A transfer cart is lifted empty by slings at four windows in its side skirts. Behind each window an upright round bar takes the sling. This part is the wall around that space: it closes it off from the inside of the cart and ties together the plates that hold the bar.

- Depth: 80 mm, from the main beam's flat outer face to the skirt's inner face.
- Window: 200 mm wide and 112 mm high.
- A floor plate and a roof plate, each 226 mm wide and 80 mm deep, lie 145 mm apart. The beam's face covers that whole height.
- The bar, 22 mm thick, stands in the middle with its axis 68 mm out from the beam.
- The cart weighs about 2.25 t. If two of the four points take it all, each carries 11 kN.
- A hook or sling must not catch on edges beside the window.

240 a year, for indoor use.

Three walls are needed, at the back and on both sides, and one folded strip gives all three without a corner weld. I laser-cut it from 5 mm S235, 145 mm wide to fill the height between floor and roof, and bend it twice to a U.

The U is 226 mm wide outside, flush with both plates, so each joint runs along a plain edge. Inside it is 216 mm wide, 8 mm more than the window on each side, which keeps the walls out of a hook's way. The back lies flat on the beam and the legs reach the full 80 mm to the skirt.

The legs tie the plates together. If all 11 kN went through them, their section of 2 × 80 × 5 mm would see 14 MPa. The thickness is therefore chosen for welding and for knocks from hooks. The inside bend radius of 6 mm is a little over the thickness, so the sheet folds without cracking.

The part in FreeCAD (millimetres):

```python
"""Lifting pocket. Its back lies on the long beam at z = 0, and its legs reach the skirt."""

import FreeCAD as App
import Part
from FreeCAD import Vector

DECK_W = 2000
SKIRT_INSET, SKIRT_T, SKIRT_R = 50, 5, 6
POCKET_W = 226
POCKET_H = 145
BEAM_FLANGE = 70
BEAM_IN = 725
BEAM_OUT = BEAM_IN + 2 * BEAM_FLANGE
SKIRT_INNER = SKIRT_INSET + SKIRT_T
SIDE_ROOM = DECK_W / 2 - SKIRT_INNER - BEAM_OUT  # between a long beam and the skirt


def rounded_block(width, bottom, radius):
    """A block from bottom up to the skirt, with its two long bottom edges rounded."""
    block = Part.makeBox(width, POCKET_H, SIDE_ROOM - bottom, Vector(-width / 2, 0, bottom))
    edges = [
        e for e in block.Edges
        if abs(e.CenterOfMass.z - bottom) < 0.01 and abs(abs(e.CenterOfMass.x) - width / 2) < 0.01
    ]
    return block.makeFillet(radius, edges)


outside = rounded_block(POCKET_W, 0, SKIRT_R + SKIRT_T)
inside = rounded_block(POCKET_W - 2 * SKIRT_T, SKIRT_T, SKIRT_R)
pocket = outside.cut(inside)

result = pocket
Part.show(result)
```
